This pinion carries a servo motor's torque into the first wheel of a gearbox. It sits in the end of the motor shaft, which is 18 mm across there and has a plain ground socket, 11 mm in diameter and 23 mm deep, with a flat floor.

Measured forward from the shaft's end face, the wheel's teeth lie from 1.5 to 10.5 mm. The wheel fixes the tooth data: 11 teeth, normal module 0.8, pressure angle 25°, helix 20° left-hand, tips 11.1 mm. Nothing else comes nearer than 16 mm in front.

Torque is 1.9 N m continuous and 5.7 N m peak, in both directions, at up to 5,000 rpm, in gear oil at 80 °C. The teeth should run within 0.025 mm of the shank's axis. The shop can't grind gear teeth.

At peak torque the teeth carry about 1,360 N radially, and the teeth must be full 1.5 mm from the shaft's face. A hob can't stop there, so it runs out inside the socket, in a smooth waist of 7.4 mm, just under the 7.5 mm tooth root. The waist lies 7 mm from the middle of the load and bears 1,360 × 7 / 39.8 = 240 MPa from this force alone. The helix also gives an end thrust of 443 N, 4.7 mm off the axis. With that and the torque the waist bears about 300 MPa, and the neck about 325 MPa some 1.5 mm deeper, where the lever has grown more than the section. The 2 mm radius between waist and teeth raises the waist's stress about 1.3 times, to some 390 MPa, the highest in the part's neck. The case-hardened steel takes about 600 MPa, so it holds.

From the waist a 12 mm radius leads to the full shank, so no sharp corner lies where it bends. The shank is 11.03 mm, a press fit over about 14 mm, and rests on the socket's floor.

The blank is turned from 16MnCr5, hobbed and case-hardened. Centre holes in both ends carry it for hobbing and again for grinding the shank, which keeps teeth and shank true to each other. The flanks stay as hardened. The tips are chamfered 0.7 mm at the front. The end face also has a low land and six small dents.

The part in FreeCAD (millimetres):

```python
"""Pinion."""

from math import acos, asin, cos, degrees, pi, radians, sin, tan

import FreeCAD as App
import Part
from FreeCAD import Vector

DRAFT = 1.7
SHANK_D = 11
SHANK_PRESS = 0.03
SHANK_L = 23
TEETH, MODULE, HELIX, PRESSURE, BACKLASH = 11, 0.8, -20, 25, 0.06  # left-handed
TIP_D, FACE_W, TOOTH_CHAMFER, TOOTH_ANGLE = 11.1, 12, 0.7, 272
LAND_D, LAND_H, CENTRE_MOUTH, CENTRE_DRILL, CENTRE_DEPTH = 7, 0.1, 4.4, 2, 4
DENTS, DENT_R, DENT_D, DENT_ANGLE = 6, 2.9, 0.6, 31
WAIST_D, WAIST_Z, WAIST_R, RUN_OUT_R = 7.4, -1, 2, 12
PITCH_D = TEETH * MODULE / cos(radians(HELIX))
SHIFT = (TIP_D - PITCH_D) / (2 * MODULE) - 1
TWIST = degrees(2 * FACE_W * tan(radians(HELIX)) / PITCH_D)
ROLL = -36


def polar(r, angle):
    return Vector(r * cos(radians(angle)), r * sin(radians(angle)), 0)


def circle_of(r, count, start=0):
    return [polar(r, start + 360 * k / count) for k in range(count)]


def lean(depth, angle=DRAFT):
    """How far a drafted wall moves over its depth."""
    return depth * tan(radians(angle))


def path(points):
    """The straight edges through (r, z)."""
    points = [Vector(r, 0, z) for r, z in points]
    return [Part.makeLine(a, b) for a, b in zip(points, points[1:])]


def waist_arc(start, end, radius):
    """A hollow arc between (r, z) points, upright at the waist."""
    z = start[1] + end[1] - WAIST_Z
    half = asin((z - WAIST_Z) / radius) / 2
    middle = Vector(WAIST_D / 2 + radius * (1 - cos(half)), 0, WAIST_Z + radius * sin(half))
    return Part.Arc(Vector(start[0], 0, start[1]), middle, Vector(end[0], 0, end[1])).toShape()


def turned(edges):
    """A round piece from the edges of its half section."""
    return Part.Face(Part.Wire(edges)).revolve(Vector(0, 0, 0), Vector(0, 0, 1), 360)


SHANK_R = (SHANK_D + SHANK_PRESS) / 2
TEETH_END = WAIST_Z + (WAIST_R**2 - (WAIST_R - (TIP_D - WAIST_D) / 2) ** 2) ** 0.5
RUN_OUT_END = WAIST_Z - (RUN_OUT_R**2 - (RUN_OUT_R - SHANK_R + WAIST_D / 2) ** 2) ** 0.5
PINION_CUT = [(LAND_D / 2, FACE_W + LAND_H), (LAND_D / 2 + LAND_H, FACE_W), (TIP_D / 2 - TOOTH_CHAMFER, FACE_W), (TIP_D / 2, FACE_W - TOOTH_CHAMFER), (TIP_D / 2, TEETH_END)]
SHANK_CUT = [(SHANK_R, RUN_OUT_END), (SHANK_R, 1.2 - SHANK_L), (SHANK_R - 0.4, -SHANK_L)]
CENTRE_CONE = (CENTRE_MOUTH - CENTRE_DRILL) / 2 / tan(radians(30))


def tooth_outline():
    """The involute teeth across the axis, one of them on x."""
    across = tan(radians(PRESSURE)) / cos(radians(HELIX))
    base, root, tip = PITCH_D / 2 / (1 + across**2) ** 0.5, TIP_D / 2 - 2.25 * MODULE, TIP_D / 2 + 0.1
    thick = (MODULE * (pi / 2 + 2 * SHIFT * tan(radians(PRESSURE))) - BACKLASH) / cos(radians(HELIX))

    def half(r):
        roll = acos(min(base / r, 1))
        return degrees(thick / PITCH_D + across - acos(base / (PITCH_D / 2)) - tan(roll) + roll)

    def spline(points):
        curve = Part.BSplineCurve()
        curve.interpolate(points)
        return curve.toShape()

    radii = [base + (tip - base) * k / 5 for k in range(6)]
    edges = []
    for at in (360 * k / TEETH for k in range(TEETH)):
        edges += [
            spline([polar(r, at - half(r)) for r in radii]),
            Part.makeLine(polar(tip, at - half(tip)), polar(tip, at + half(tip))),
            spline([polar(r, at + half(r)) for r in radii]),
            Part.Arc(polar(base, at + half(base)), polar(root, at + 180 / TEETH), polar(base, at + 360 / TEETH - half(base))).toShape(),
        ]
    return Part.Wire(edges)


PINION_TURN = TOOTH_ANGLE - ROLL - TWIST
DENT_POINTS = circle_of(DENT_R, DENTS, DENT_ANGLE - ROLL - PINION_TURN)

top, below = FACE_W + LAND_H, -WAIST_Z
length = FACE_W + 2 * below
sweep = Part.BRepOffsetAPI.MakePipeShell(Part.Wire(Part.makeLine(Vector(0, 0, 0), Vector(0, 0, length))))
sweep.setAuxiliarySpine(Part.Wire(Part.makeHelix(360 * FACE_W / abs(TWIST), length, 1, 0, TWIST < 0).Edges), True, 0)
sweep.add(tooth_outline())
sweep.build()
sweep.makeSolid()
teeth = sweep.shape()
teeth.rotate(Vector(0, 0, 0), Vector(0, 0, 1), -TWIST * below / FACE_W)
teeth.translate(Vector(0, 0, -below))

waist = (WAIST_D / 2, WAIST_Z)
blank = turned(
    path([(0, WAIST_Z), (0, top)] + PINION_CUT)
    + [waist_arc(PINION_CUT[-1], waist, WAIST_R)]
    + path([waist, (0, WAIST_Z)])
)
shank = turned(
    [waist_arc(waist, SHANK_CUT[0], RUN_OUT_R)]
    + path(SHANK_CUT + [(0, -SHANK_L), (0, WAIST_Z), waist])
)
pinion = teeth.common(blank).fuse(shank).removeSplitter()

centre = turned(path([(0, 0), (CENTRE_MOUTH / 2, 0), (CENTRE_DRILL / 2, -CENTRE_CONE), (CENTRE_DRILL / 2, -CENTRE_DEPTH),
                      (0, -CENTRE_DEPTH - lean(CENTRE_DRILL / 2, 31)), (0, 0)]))
# it is hobbed and ground between these centres
cuts = [
    centre.translated(Vector(0, 0, top)),
    centre.rotated(Vector(0, 0, 0), Vector(1, 0, 0), 180).translated(Vector(0, 0, -SHANK_L)),
]
cuts += [Part.makeCone(0, DENT_D, DENT_D, p + Vector(0, 0, top - DENT_D / 2)) for p in DENT_POINTS]

result = pinion.cut(cuts)
Part.show(result)
```
